The nose of a driverless truck has an open bay for a safety scanner. Hands that reach into it must not get past its edges to the steering gears behind.
- Datum: truck's centre line and floor, in mm
- In front: a steel skirt with an opening 510 wide, from z = 150 up to its top at 322; its inner face is flat to 278 either side
- Behind: a steel plate 44 from the skirt's inner face, 600 wide, from z = 130 upward
- In the bay: the scanner's bracket, about 200 wide over its screws, down to z = 155
- Load: a hand's push only
- Indoors; 150 a year

The gap to close runs along the bottom and both sides of the opening, so one U of sheet does it: a floor and two sides, bent from 4 mm S235 and welded to the plate behind.

It is 44 mm deep and fills the space between skirt and plate. Outside it measures 550 mm, which keeps its front edges on the flat of the skirt. At 600, the plate's full width, they would lie 22 mm into the skirt's bend. With its inside radius of 130 mm it comes 1.9 mm back there, and they would need a shaped cut.

The floor's upper face lies at 139 mm, 11 below the opening's sill and 16 below the scanner's bracket. The sides rise to 322, level with the skirt. Inside radii of 4 mm suit the sheet, and the edges are broken by 0.3 mm because hands reach in here.

CAD program (build123d, mm):

```python
"""Bay liner. The floor and sides of the scanner's bay: it keeps hands from the steering gears.

z = 0 is its underside, 135 above the floor that the truck stands on; y = 0 is the skirt's inner face, and y runs back to the plate.
"""

import math
from build123d import *

Y = Vector(0, 1, 0)
Z = Vector(0, 0, 1)
EDGE_BREAK = 0.3  # cut edges that a hand meets are dressed with a flap disc before painting
NOSE = -250
SKIRT_T = 10
SKIRT_TOP = 322
BAY_SILL = 150
FRAME_FRONT = -196
WINDOW_HALF = 275


def outline(*points):
    """A face within corners (x, y) or (x, y, radius)."""
    spots, bits = [Vector(p[0], p[1]) for p in points], []
    for k, p in enumerate(points):
        here = spots[k]
        if len(p) < 3 or not p[2]:
            bits.append([here])
            continue
        back, on = (spots[k - 1] - here).normalized(), (spots[(k + 1) % len(spots)] - here).normalized()
        half = math.acos(back.dot(on)) / 2
        reach = p[2] / math.tan(half)
        bits.append([here + back * reach, here + (back + on).normalized() * (p[2] / math.sin(half) - p[2]), here + on * reach])
    edges = []
    for bit, following in zip(bits, bits[1:] + bits[:1]):
        if len(bit) == 3:
            edges.append(Edge.make_three_point_arc(*bit))
        if (following[0] - bit[-1]).length > 1e-6:
            edges.append(Edge.make_line(bit[-1], following[0]))
    face = Face(Wire(edges))
    return face if face.normal_at().Z > 0 else -face


def folded(corners, t, r):
    """The section of a bent sheet on Plane.XZ: the corners of its underside, with the metal to their left and inside radius r."""
    spots = [Vector(*p) for p in corners]
    lefts = [Z.cross(b - a).normalized() for a, b in zip(spots, spots[1:])]
    under, over = [corners[0]], [tuple(spots[0] + lefts[0] * t)[:2]]
    for spot, a, b in zip(spots[1:], lefts, lefts[1:]):
        up = a.cross(b).Z > 0
        under.append((spot.X, spot.Y, r + t * up))
        over.append((*tuple(spot + (a + b) * (t / (1 + a.dot(b))))[:2], r + t * (not up)))
    return Plane.XZ * outline(*under, corners[-1], tuple(spots[-1] + lefts[-1] * t)[:2], *reversed(over))


def channel(width, depth):
    """The corners of a U that stands on z = 0."""
    return [(-width / 2, depth), (-width / 2, 0), (width / 2, 0), (width / 2, depth)]


def break_edges(plate, t):
    """Chamfers the cut edges on both faces of a plate of thickness t, flat or bent."""
    through = lambda edge: edge.geom_type == GeomType.LINE and abs(edge.length - t) < 1e-3
    chamfer([edge for edge in plate.edges() if not through(edge)], EDGE_BREAK)


LINER_BEND = (channel(2 * WINDOW_HALF, SKIRT_TOP - BAY_SILL + 15), 4, 4)
dressed = True

with BuildPart() as liner:
    extrude(folded(*LINER_BEND), FRAME_FRONT - NOSE - SKIRT_T, dir=Y)
    if dressed:
        break_edges(liner, LINER_BEND[1])

result = liner.part
```
